On each side of a tracked mower a longitudinal member carries the deck lift. Positions are from the front pivot axis, which runs across the mower.

- Rear pivot: 321 behind, same height. Both pivots are welded-in round bosses, 20 in diameter and 38.5 long, that start at the side plate's inner face.
- A 4 mm side plate lies against the outer face, from 91 behind the front pivot rearwards.
- A cross tube, 30 × 50 high, meets the inner face; its front is 77 ahead and its top 27 above.
- An actuator's rear pin stands on the member, 263 behind and 59 above, and pushes with up to 1,500 N.
- Room: a motor starts 487 behind; the actuator body is 41 above; the raised deck comes to 44 below; cranks swing 40 inboard of the side plate.
- Outdoors, hosed down; welded into a powder-coated frame.
- 1,200 a year.

Standard 30 × 60 × 2 box tube in S235 needs only sawing and drilling, and it welds directly to the side plate. It is 556 long: the front end is flush with the cross tube, and the rear end stops 8 short of the motor, which leaves room for an end cap.

The pivot holes are 20.25, drilled through both side walls. Each boss is then held at two places across the tube instead of hanging from one 2 mm wall. They sit 3 above the tube's centreline, where bending stress is low.

The actuator pin is 62 above that centreline, so its push bends the tube with 1,500 × 62 = 93,000 N mm. On a section modulus of about 5,000 mm³ that is near 20 MPa.

With both ends closed, the tube would trap gas in the coating oven and water later. A 5 mm hole in the underside, 30 from the rear end, vents and drains it.

The model, in FreeCAD:

```python
"""Rail.

x across the mower, y forward, z up. Origin: the middle of the tube's section, 389 behind the front pivot axis and 3 below it.
RAIL_TOP and PIVOT_Z are heights above the ground.
"""

import FreeCAD as App
import Part
from FreeCAD import Vector

RAIL_W, RAIL_H, TUBE_WALL, TUBE_R = 30, 60, 2, 3
RAIL_TOP, RAIL_REAR, RAIL_FRONT = 282, -90, 466
RAIL_Z = RAIL_TOP - RAIL_H / 2
VENT_D = 5
PIVOT_Z, PIVOT_FRONT, PIVOT_REAR = 255, 389, 68
BOSS_HOLE = 20.25


def rounded_bar(w, h, r):
    bar = Part.makeBox(w, RAIL_FRONT - RAIL_REAR, h, Vector(-w / 2, RAIL_REAR, -h / 2))
    return bar.makeFillet(r, [e for e in bar.Edges if e.BoundBox.YLength > 1])


def box_tube(w, h):
    outer = rounded_bar(w, h, TUBE_R)
    return outer.cut(rounded_bar(w - 2 * TUBE_WALL, h - 2 * TUBE_WALL, TUBE_R - TUBE_WALL))


rail = box_tube(RAIL_W, RAIL_H)
for y in (PIVOT_REAR, PIVOT_FRONT):
    rail = rail.cut(Part.makeCylinder(BOSS_HOLE / 2, RAIL_W, Vector(-RAIL_W / 2, y, PIVOT_Z - RAIL_Z), Vector(1, 0, 0)))
rail = rail.cut(Part.makeCylinder(VENT_D / 2, 4 * TUBE_WALL, Vector(0, RAIL_REAR + RAIL_W, -RAIL_H / 2 - 2 * TUBE_WALL)))  # vent and drain

result = rail
Part.show(result)
```
